A buffer is needed for the end stop of a robot arm's turning base, one for each direction, 600 a year. It sits on a milled vertical flat that runs parallel to a plane through the base axis, 4.5 mm beside it. The flat has two M3 threads, 99 and 108 mm from the axis and 8 mm below its top edge. A rigid lug swings round with the arm: it reaches 106 mm from the axis, its sides lie 5.5 mm either side of its own middle, and it covers the upper 14 mm of the flat's 16 mm height. The lug must still be free at 170° from straight ahead and be caught within about another degree. The drive can then push with 330 N·m, about 3.5 kN on the buffer, and nothing hard may touch the lug first.

The swing settles the thickness. At 170° the lug's side passes 10.6 mm from the plane through the axis, at the buffer's inner end. The flat takes 4.5 mm of that, so a 5 mm pad leaves 1.1 mm free and is met at about 170.7°.

The pad is 23 × 12 mm and starts 92 mm from the axis, so the lug overlaps it by 14 mm. The lug arrives at a slant and touches the inner end first. A soft material lets the contact spread, so I choose TPU, but in a hard grade, Shore 70D.

Two countersunk M3 screws hold it. Their heads lie 2 mm below the face, so the lug can't reach steel until the pad has given 2 mm there. The slanted lug gets that far when it has squeezed the pad by 1.6 mm on average, a third of its thickness. It bears on about 120 mm² beside the screw recesses, so 3.5 kN makes 29 MPa. A 95A grade carries roughly half of that at such a squeeze, and would let the lug onto the first head; 70D carries it with room to spare. One of the first mouldings should be pressed to 3.5 kN at that slant to confirm it. At 600 a year a one-cavity mould is enough. It parts on the flat back, and the sides have 1.1° of draft toward the face.

CAD program (build123d, mm):

```python
"""J1 stop pad. A polyurethane buffer; its screws' heads lie deeper than it gives.

X = 0 is the base axis, with the pad on the negative side; Y = 0 is the screws' line, and Z = 0 the flat.
The 264 in STOP_SCREWS is the screws' height on the robot, and isn't used here.
"""

import math
from build123d import *

DRAFT = 1.1
CLEAR = {3: 3.4, 4: 4.5, 5: 5.5, 6: 6.6, 8: 9, 10: 11}
STOP_X = -92
PAD_T = 5
PAD_SINK = 2


def outline(circles, inset=0.0):
    """The face inside a band that is wrapped anticlockwise round circles (x, y, r)."""
    circles, runs = [(x, y, r - inset) for x, y, r in circles], []
    for (x0, y0, r0), (x1, y1, r1) in zip(circles, circles[1:] + circles[:1]):
        runs.append(math.atan2(y1 - y0, x1 - x0) - math.acos((r0 - r1) / math.hypot(x1 - x0, y1 - y0)))
    point = lambda c, a: Vector(c[0] + c[2] * math.cos(a), c[1] + c[2] * math.sin(a))
    edges = []
    for k, c in enumerate(circles):
        a, b = runs[k - 1], runs[k]
        turn = (b - a) % math.tau if c[2] > 0 else -((a - b) % math.tau)
        edges.append(Edge.make_three_point_arc(point(c, a), point(c, a + turn / 2), point(c, b)))
        edges.append(Edge.make_line(point(c, b), point(circles[(k + 1) % len(circles)], b)))
    return Face(Wire(edges))


def oblong(x0, x1, y0, y1, r):
    """The corner circles of a rounded rectangle."""
    return [(x0 + r, y0 + r, r), (x1 - r, y0 + r, r), (x1 - r, y1 - r, r), (x0 + r, y1 - r, r)]


def take(*solids):
    add(list(solids), mode=Mode.SUBTRACT)


STOP_SCREWS = [(STOP_X - 7, 264), (STOP_X - 16, 264)]

with BuildPart() as pad:
    extrude(outline(oblong(STOP_X - 23, STOP_X, -6, 6, 2)), PAD_T, dir=(0, 0, 1), taper=DRAFT)
    head, seat = 2.24 * 3, PAD_T - PAD_SINK
    hole = Face(Wire.make_polygon([(0, 0), (CLEAR[3] / 2, 0), (CLEAR[3] / 2, seat - (head - CLEAR[3]) / 2), (head / 2 + 0.1, seat + 0.1), (head / 2 + 0.2, PAD_T), (0, PAD_T)]))
    take(*(Pos(x, 0) * Solid.revolve(Plane.XZ * hole, 360, Axis.Z) for x, _ in STOP_SCREWS))

result = pad.part
```
